Each of a robot's two cantilevered cross members is a tube 120 wide with a 6 mm wall, too thin to thread. This part is welded under its root, so that the member can be bolted to the carriage's saddle. x runs outward from the beam's centre, y across the member.
- The member begins at x = -430. The saddle below, 120 wide, runs from there to x = 770. It is 40 thick as far as x = 650, then tapers to 5 at its end, and it stands on cheeks at x = ±357.
- M12 screws come up from the saddle at x = ±250, y = ±35, and at x = 665 and 720, y = 0. They reach 15 mm above it.
- A 12 mm dowel at x = -150 locates the member. A second at x = 560 must leave room for weld shrinkage and for squaring the member.
- Worst case at x = 770: 8 kN m and 6 kN.
- 50 a year, for dusty factory halls.

S235 flat bar, 120 × 20, matches the member's width and leaves 5 mm beyond the screws' tips. Its six holes are tapped M12 right through, and the tube's wall closes them from above.

The saddle's nose bends far more easily than the member, so the member tips about the outer cheek at x = 357. The moment there is 8 + 6 × 0.413 = 10.5 kN m. Sharing it among the four screws behind the cheek by their distance from there puts most on the pair at x = -250: 10.5 × 10⁶ × 607 / (2 × (607² + 107²)) = 8,400 N each, which is light for M12.

The bar runs on past the saddle and ends in a 60 degree saw mitre. Its underside stops at 775 and its top at 810, so the added stiffness fades out instead of ending in a square step on the thin tube.

The dowel hole at x = -150 is reamed to 12.02 for a slip fit. The one at 560 is drilled 13, which gives half a millimetre each way for squaring.

The model, in CadQuery:

```python
"""Member foot. Welded under a member's root; z = 0 is its top."""

import math
import cadquery as cq

LEAD_IN = 0.5
FIT = 0.02  # a seat is so much under size for a press fit, or over size for a slip fit
DOWEL_PLAY = 1  # at the second dowel of a weldment: room for shrinkage, and for squaring it
MEMBER_W = 120
MEMBER_X = (-430, 2425)
FOOT_PAD_T, FOOT_PAD_END, FOOT_PAD_MITRE = 20, 810, 60
SADDLE_BOLTS = [(x, y) for x in (-250, 250) for y in (-35, 35)]
NOSE_BOLTS = [(665, 0), (720, 0)]
SADDLE_DOWELS = [(-150, 0), (560, 0)]

heel = FOOT_PAD_END - FOOT_PAD_T * math.tan(math.radians(FOOT_PAD_MITRE))
pad = (
    cq.Workplane("XZ")
    .polyline([(MEMBER_X[0], 0), (MEMBER_X[0], -FOOT_PAD_T), (heel, -FOOT_PAD_T), (FOOT_PAD_END, 0)])
    .close()
    .extrude(MEMBER_W / 2, both=True)
)
pad = (
    pad.faces(">Z")
    .workplane(origin=(0, 0, 0))
    .pushPoints(SADDLE_BOLTS + NOSE_BOLTS)
    .hole(12)
)
pad = (
    pad.faces("<Z")
    .workplane(origin=(0, 0, 0))
    .pushPoints(SADDLE_DOWELS[:1])
    .cskHole(12 + FIT, 12 + FIT + 2 * LEAD_IN, 90)
)
pad = (
    pad.faces(">Z")
    .workplane(origin=(0, 0, 0))
    .pushPoints(SADDLE_DOWELS[1:])
    .hole(12 + DOWEL_PLAY)
)

result = pad
```
